The left leg of a 50 g walking dinosaur, which at times stands on this leg alone with its weight in the middle plane. Forward and up are measured from the hip, and outward from the middle plane. The crank's 4 mm pin starts at 14.6 mm, with snap barbs 4.7 mm across from 21.0 to 22.7. The jaw's lever has a 2.8 mm eye, 18.3 to 19.6 outward, 13.8 forward and 24.4 up, and nothing else may be needed to keep it joined. The case's flank lies at 11.2. The foot has three sockets, 1.9 x 2.9 mm and 2.9 deep, with crush ribs that grip by 0.14 mm, at 3.0, 6.6 and 10.2 forward, 17.0 to 19.9 outward, their mouths 25 mm below the hip. The leg rocks about 19 degrees, 45 times a minute, and may reach 30 mm outward. It should look like a muscular thigh and shin. 200,000 a year.

The leg is a shell of red ABS, injection moulded, open toward the case so that the mould draws straight and the show side has no seam. Its walls are 1.4 mm. The crowned thigh reaches 25.2 mm outward.

At the hip a 4.2 mm bore leaves 0.2 of play on the crank's pin. It opens at 20.8 into a sunk hole over 6 mm across, where the barbs spread.

A slim link rises to the upper pin, 2.6 mm across. The pin enters the eye from inside and stands 2.6 mm past the eye's inner face. On the link's other side a boss runs 0.5 mm off the case's flank. The leg can't move inward far enough to free the pin, so this joint needs no snap.

Three tenons, each 1.9 x 2.9 mm and 2.7 long, plug into the foot. Standing on one leg bends them by 0.49 N × 18.5 mm = 9 N mm. Their joint section modulus is 3 × 1.9 × 2.9² / 6 = 8 mm³, so the stress is 1.1 MPa.

CAD program (FreeCAD, mm):

```python
"""Left leg. The origin is the hip's axis in the middle plane; X runs backward, Y up and Z outward."""

import math
import FreeCAD as App
import Part
from FreeCAD import Vector

WALL = 1.4
RIB = 1.2
DRAFT, FINE_DRAFT = 1, 0.6  # on walls; on posts, bosses and bores
PLAY = 0.2  # across a moulded pivot
LEAD_IN = 0.3
CRUSH = 0.14
COUPLER = 28
COUPLER_ANGLE = 119.5  # hip to upper pin, from the sole
AXLE = (0, 0)
CASE_Z = 11.2
CRANK_PIN_D, CRANK_CATCH_Z = 4, 21
LEG_Z, THIGH_SHOULDER_Z, THIGH_Z, THIGH_CROWN_R, THIGH_CROWN_AT = 14.8, 20, 25.2, 58, (-2, 2)
THIGH = [(8.7, 3.6, 1.5), (2.8, 10.4, 25), (-4, 14.9, 3), (-12, 11, 15), (-17.4, 2.6, 15), (-17.2, -7.8, 4), (-12, -12, 25), (-6, -14.7, 1), (3.2, -4, 40)]
THIGH_FACE = [(6.9, 3.3, 1), (1.8, 8.4, 20), (-3.6, 10.8, 2), (-8.8, 7.6, 11), (-12.4, 1.4, 11), (-12.6, -6, 3), (-9.8, -9.9, 20), (-6.1, -12.6, 0.7), (2, -3.2, 40)]
HIP_TUBE_D, HIP_SINK_D = 8.8, 6.6
ANKLE_Y, SHIN_Z = -25, 21.4
SHIN = [(-4.6, -11), (-7.8, -19.8, 12), (-12.4, -23.1, 4), (-13.6, ANKLE_Y), (-1.1, ANKLE_Y), (2.9, -18.8, 25), (6.6, -12.5, 2), (3.9, -9.4, 4), (-0.6, -6.6)]
SHIN_ROOM = [(-5.6, -14.8), (-7.8, -19.8), (-12.4, ANKLE_Y), (-1.1, ANKLE_Y), (6.6, -12.5, 2), (1, -6.8)]
TOE, TOE_Z = [(-16, ANKLE_Y), (-10.6, ANKLE_Y), (-11.4, -22.3, 0.4), (-15.8, -23.3, 0.4)], 20.6
SHIN_PAD = [(-3.6, -17.8, 0.3), (-7.4, -20.6, 0.3), (-5.8, -22.8, 0.3), (-2, -20, 0.3)]
SHIN_STUB_AT, SHIN_STUB_ANGLE, SHIN_STUB, SHIN_STUB_Z = (-4.7, -20.3), 36, (3, 1.3), 25  # long, thick
KNEE_GROOVE = [(-5.9, -14.9), (-2.4, -11.6), (-3.1, -11), (0.6, -7.2), (0.2, -6.9), (-4, -11), (-3.3, -11.6), (-6.2, -14.5)]
LINK_Z, LINK_ROOT, LINK_ROOT_W, LINK_END_D, LINK_BOSS_Z = 18, (-7.3, 12), 6.2, 4.4, CASE_Z + 0.5
UPPER_PIN_D, UPPER_PIN_Z = 2.6, 20.9
TENONS, TENON_W, TENON_L, TENON_Z = (-10.2, -6.6, -3), 1.9, 2.7, (17, 19.9)  # plug into the foot


def polar(length, angle, start=(0, 0)):
    return (start[0] + length * math.cos(math.radians(angle)), start[1] + length * math.sin(math.radians(angle)))


def bearing(a, b):
    return math.degrees(math.atan2(b[1] - a[1], b[0] - a[0]))


def turned(points, angle, to=(0, 0)):
    """The outline turned about its origin, which then goes to another place."""
    return [(*polar(math.hypot(*p[:2]), bearing((0, 0), p) + angle, to), *p[2:]) for p in points]


def oblong(x0, x1, y0, y1):
    return [(x0, y0), (x1, y0), (x1, y1), (x0, y1)]


def outline(points, z=0, inset=0):
    """A wire with rounded corners at height z, set in by one amount."""
    count = len(points)
    spots = [Vector(p[0], p[1], z) for p in points]
    ways = [(spots[(k + 1) % count] - spots[k]).normalize() for k in range(count)]
    sines = [ways[k - 1].cross(ways[k]).z for k in range(count)]
    spots = [spots[k] + (ways[k] - ways[k - 1]) * (inset / sines[k]) for k in range(count)]
    halves = [math.atan2(abs(sines[k]), ways[k - 1].dot(ways[k])) / 2 for k in range(count)]
    radii = [max(p[2] - inset * math.copysign(1, sines[k]), 0.2) if p[2:] and p[2] else 0 for k, p in enumerate(points)]
    runs = [r * math.tan(h) for r, h in zip(radii, halves)]
    fits = [min(1, 0.97 * (spots[(k + 1) % count] - spots[k]).Length / (runs[k] + runs[(k + 1) % count] or 1e-9)) for k in range(count)]
    runs = [runs[k] * min(fits[k - 1], fits[k]) for k in range(count)]
    edges = []
    for k in range(count):
        start, end, after = spots[k] - ways[k - 1] * runs[k], spots[k] + ways[k] * runs[k], (k + 1) % count
        if runs[k]:
            middle = spots[k] + (ways[k] - ways[k - 1]).normalize() * (runs[k] * math.tan(halves[k] / 2))
            edges.append(Part.Arc(start, middle, end).toShape())
        edges.append(Part.LineSegment(end, spots[after] - ways[k] * runs[after]).toShape())
    return Part.Wire(edges)


def circle(at, d, z):
    return Part.Wire(Part.makeCircle(d / 2, Vector(*at, z)))


def loft(wires):
    return Part.makeLoft(wires, True, True)


def lean(height, draft=DRAFT):
    return abs(height) * math.tan(math.radians(draft))


def pad(points, z0, z1, draft=DRAFT, inset=0, bevel=0):
    """An extrusion that narrows from z0 to z1 by its draft, with a bevel round its end."""
    levels = [(z0, inset), (z1 - math.copysign(bevel, z1 - z0), inset + lean(z1 - z0, draft))]
    levels += [(z1, levels[1][1] + bevel)] * bool(bevel)
    return loft([outline(points, z, by) for z, by in levels])


def boss(at, d, z0, z1, draft=0, bevel=0):
    """The same for a round boss, pin or hole."""
    levels = [(z0, d), (z1 - math.copysign(bevel, z1 - z0), d - 2 * lean(z1 - z0, draft))]
    levels += [(z1, levels[1][1] - 2 * bevel)] * bool(bevel)
    return loft([circle(at, across, z) for z, across in levels])


def countersink(at, d, z, inward, size=LEAD_IN):
    """The lead-in of a round mouth at z; inward is the way, along Z, that the hole runs."""
    return loft([circle(at, d + 2 * size, z), circle(at, d - CRUSH, z + inward * (size + CRUSH / 2))])


UPPER_PIN = polar(COUPLER, COUPLER_ANGLE)


def thigh(inset=0):
    """Bevelled toward a crowned face."""
    shoulder_z = THIGH_SHOULDER_Z - inset / 3
    form = loft([outline(THIGH, LEG_Z - bool(inset), inset), outline(THIGH, shoulder_z, inset + 0.2)])
    form = form.fuse(loft([outline(THIGH, shoulder_z, inset + 0.2), outline(THIGH_FACE, THIGH_Z + 0.3 - inset / 3, inset * 1.1)]))
    form = form.common(Part.makeSphere(THIGH_CROWN_R - inset, Vector(*THIGH_CROWN_AT, THIGH_Z - THIGH_CROWN_R), Vector(-1, 0, 0)))
    if not inset:
        crown = [f for f in form.Faces if isinstance(f.Surface, Part.Sphere)]
        form = form.makeFillet(1, [e for f in crown for e in f.Edges])
        form = form.makeFillet(3, [e for e in form.Edges if all(abs(v.Z - THIGH_SHOULDER_Z) < 0.01 for v in e.Vertexes)])
    return form


length = math.dist(LINK_ROOT, UPPER_PIN) + LINK_END_D / 2
link = turned([(-1, -LINK_ROOT_W / 2), (length, 0.1 - LINK_END_D / 2, 2.1), (length, LINK_END_D / 2 - 0.1, 2.1), (-1, LINK_ROOT_W / 2)], bearing(LINK_ROOT, UPPER_PIN), LINK_ROOT)
channel = turned([(2.4, -1.5, 0.4), (length - 5, -1.1, 0.4), (length - 5, 1.1, 0.4), (2.4, 1.5, 0.4)], bearing(LINK_ROOT, UPPER_PIN), LINK_ROOT)
outside, inside, (stub_l, stub_t) = thigh(), thigh(WALL), SHIN_STUB
room = inside.cut(boss(AXLE, HIP_TUBE_D + 0.4, THIGH_Z, LEG_Z - 1, draft=DRAFT))

body = pad(SHIN, LEG_Z, SHIN_Z, bevel=0.9)
body = body.fuse(pad(TOE, LEG_Z, TOE_Z, bevel=0.7))
body = body.fuse(pad(SHIN_PAD, SHIN_Z - 1, SHIN_Z + 0.6, draft=12))
body = body.fuse(pad(turned(oblong(-stub_l / 2, stub_l / 2, -stub_t / 2, stub_t / 2), SHIN_STUB_ANGLE, SHIN_STUB_AT), SHIN_Z, SHIN_STUB_Z, draft=2, bevel=0.25))
body = body.removeSplitter()
body = body.cut(pad(KNEE_GROOVE, SHIN_Z + 1, SHIN_Z - 0.5, draft=0))
body = body.fuse(pad(link, LEG_Z, LINK_Z, bevel=0.4))
body = body.fuse(outside).removeSplitter()
body = body.cut(room)
body = body.cut(pad(SHIN_ROOM, LEG_Z, SHIN_Z - WALL - 0.2, inset=WALL))
body = body.cut(pad(channel, LEG_Z, LINK_Z - RIB))
# Hip: a bore for the crank pin, sunk for its barbs
body = body.cut(boss(AXLE, CRANK_PIN_D + PLAY, LEG_Z, THIGH_Z, draft=FINE_DRAFT))
body = body.cut(countersink(AXLE, CRANK_PIN_D + PLAY, LEG_Z, 1))
body = body.cut(boss(AXLE, HIP_SINK_D, THIGH_Z + 0.1, CRANK_CATCH_Z - PLAY, draft=2))
# Upper pin for the jaw's lever, and the boss that runs beside the case
body = body.fuse(boss(UPPER_PIN, UPPER_PIN_D, LINK_Z - 1, UPPER_PIN_Z, bevel=0.3))
body = body.fuse(boss(UPPER_PIN, LINK_END_D - 0.5, LEG_Z, LINK_BOSS_Z, draft=DRAFT))
body = body.cut(boss(UPPER_PIN, 1.7, LINK_BOSS_Z, LINK_Z - 2, draft=FINE_DRAFT))
for x in TENONS:
    body = body.fuse(pad([(x - TENON_W / 2, ANKLE_Y - TENON_L, 0.4), (x + TENON_W / 2, ANKLE_Y - TENON_L, 0.4), (x + TENON_W / 2, ANKLE_Y + 0.5), (x - TENON_W / 2, ANKLE_Y + 0.5)], *TENON_Z, draft=0))

result = body.removeSplitter()
Part.show(result)
```
